Under a small servo's middle case, which measures 40.6 x 20.3 mm at the seam, a cover has to close the electronics room and clamp what lies in it. Measured down from the seam, a 36 x 17 x 0.8 mm circuit board rests with its underside at 3.0 and needs 2 mm free beneath it; four lugs of the case, 17.7 mm across their outer faces, reach in to 2.85 at the lead end, beside the board, and 2.2 at the other, on top of it; two ribs of the case, 12.5 mm from the middle, press on the board's lead end, also at 2.2; and four 2 mm screws on 35.2 x 15.3 mm have 3.4 x 1.3 mm heads that bear at 4.7. A rubber lead sleeve with a neck 5.6 wide and 3.3 high leaves at the middle of one end and must be gripped, the whole may reach 9.5 mm down, and the servo tips lead end first through a 41 x 20.5 mm cut-out; 20,000 covers are needed a year.

The cover is a shallow tray, injection moulded in glass-filled nylon, with 1.25 mm walls at the seam and a 1.2 mm floor.

Its corner bosses do two jobs. They carry the screws, and at 3.0 mm below the seam they widen from about 2 to 2.8 mm radius, which makes ledges under the board's corners. The screws then clamp board and case together. Below the ledges, a well leaves 2.3 mm for components.

The tray's mouth is 17.8 mm wide, so the case's lugs centre the cover with about 0.05 mm a side. The sleeve's notch is 3.0 mm high for a 3.3 mm neck, and closing the seam squeezes the rubber.

The ends lean in by 4 degrees, to swing past the edge of the cut-out as the servo tips in; the sides need only 1.5. The screw heads lie 0.5 mm inside the underside, which makes the cover 6.5 mm deep.

The part in build123d (millimetres):

```python
"""Bottom cover. z = 0 is its underside and z = 6.5 the seam, from which the brief measures down; the lead end is +x."""

import math
from build123d import *

UP = (Align.CENTER, Align.CENTER, Align.MIN)
DRAFT = 0.5
LEAN = math.tan(math.radians(DRAFT))
CASE_L, CASE_W, CASE_R = 40.3, 20, 1.0      # at the upper seam
LOW_SEAM = 6.5
UP_SEAM = 24
SEAM_BREAK = 0.15
COVER_DRAFT = 1.5
COVER_END_DRAFT = 4                         # the cover's ends lean in, so that they swing past the edge of the cut-out
LOW_GROW = 2 * LEAN * (UP_SEAM - LOW_SEAM)
WALL = 1.25
FLOOR = 1.2
DECK, DECK_T = 24.8, 2                      # the gear deck's top and thickness
UNDER_DECK = DECK - DECK_T
LEAD_IN, INSIDE_R = 0.3, 0.4                # lead-in chamfers and the radius of inside corners
SCREW_L, SCREW_W = 35.2, 15.3
SCREW_SEAT = 1.8
SCREW_CLEAR = 2.15
SCREW_WELL = 3.6
TUBE_R = 2.05
LEDGE_R = 2.8
SCREW_XY = [(i * SCREW_L / 2, j * SCREW_W / 2) for i in (-1, 1) for j in (-1, 1)]
MOTOR_L = 18
BOARD_T = 0.8
BOARD_GAP = 0.5                             # between the board's copper and the motor's end cap
BOARD_TOP = UNDER_DECK - MOTOR_L - BOARD_GAP
BOARD_Z = BOARD_TOP - BOARD_T               # the case screws pinch the board between the middle case and the cover's ledges
NECK_W = 5.6
NECK_H = 3
LEAD_Z = LOW_SEAM - NECK_H / 2              # the sleeve is moulded on the lead, and trapped in the cover's notch
END_WALL_X = (CASE_L + LOW_GROW) / 2


def plan(length, width, radius, z, x=0):
    """A rounded rectangle at height z."""
    with BuildSketch(Plane.XY.offset(z), mode=Mode.PRIVATE) as sketch:
        with Locations((x, 0)):
            RectangleRounded(length, width, radius)
    return sketch.sketch


def room_plan(length, width, boss_r, z, x=0, blend=INSIDE_R):
    """A rectangle at height z, less a boss round each case screw, which is blended into the sides."""
    with BuildSketch(Plane.XY.offset(z), mode=Mode.PRIVATE) as sketch:
        with Locations((x, 0)):
            Rectangle(length, width)
        with GridLocations(SCREW_L + 10, SCREW_W + 10, 2, 2):
            RectangleRounded(10 + 2 * boss_r, 10 + 2 * boss_r, boss_r, mode=Mode.SUBTRACT)
        if blend:
            sides = sketch.vertices().group_by(Axis.X), sketch.vertices().group_by(Axis.Y)
            fillet([corner for rows in sides for corner in rows[0] + rows[-1]], blend)
    return sketch.sketch


def cover_plan(z, inset=0):
    """The outside of the bottom cover at height z."""
    end, side = (inset + (LOW_SEAM - z) * math.tan(math.radians(angle)) - LOW_GROW / 2 for angle in (COVER_END_DRAFT, COVER_DRAFT))
    return plan(CASE_L - 2 * end, CASE_W - 2 * side, CASE_R - side, z)


length, width = CASE_L + LOW_GROW, CASE_W + LOW_GROW
narrower = 2 * WALL + 2 * LEAN * (LOW_SEAM - BOARD_Z)
with BuildPart() as well:
    extrude(room_plan(length - narrower, width - narrower, LEDGE_R, BOARD_Z), FLOOR - BOARD_Z, taper=DRAFT)
    fillet(well.edges().group_by(Axis.Z)[0], LEAD_IN)
with BuildPart() as part:
    loft([cover_plan(0, LEAD_IN), cover_plan(LEAD_IN), cover_plan(LOW_SEAM - SEAM_BREAK), cover_plan(LOW_SEAM, SEAM_BREAK)], ruled=True)
    # the tray, with a lead-in; its corner bosses widen into ledges for the board
    extrude(room_plan(length - 2 * WALL, width - 2 * WALL, TUBE_R - LOW_GROW / 2, LOW_SEAM), BOARD_Z - LOW_SEAM, taper=DRAFT, mode=Mode.SUBTRACT)
    chamfer(part.faces().sort_by(Axis.Z)[-1].inner_wires()[0].edges(), SEAM_BREAK)
    add(well.part, mode=Mode.SUBTRACT)
    with Locations((END_WALL_X, 0, LEAD_Z)):
        Box(4 * WALL, NECK_W, NECK_H, mode=Mode.SUBTRACT)
    with Locations(*SCREW_XY):
        Cylinder(SCREW_WELL / 2, SCREW_SEAT, align=UP, mode=Mode.SUBTRACT)
        Cone(SCREW_CLEAR / 2, SCREW_CLEAR / 2 + LEAN * LOW_SEAM, LOW_SEAM, align=UP, mode=Mode.SUBTRACT)

result = part.part
```
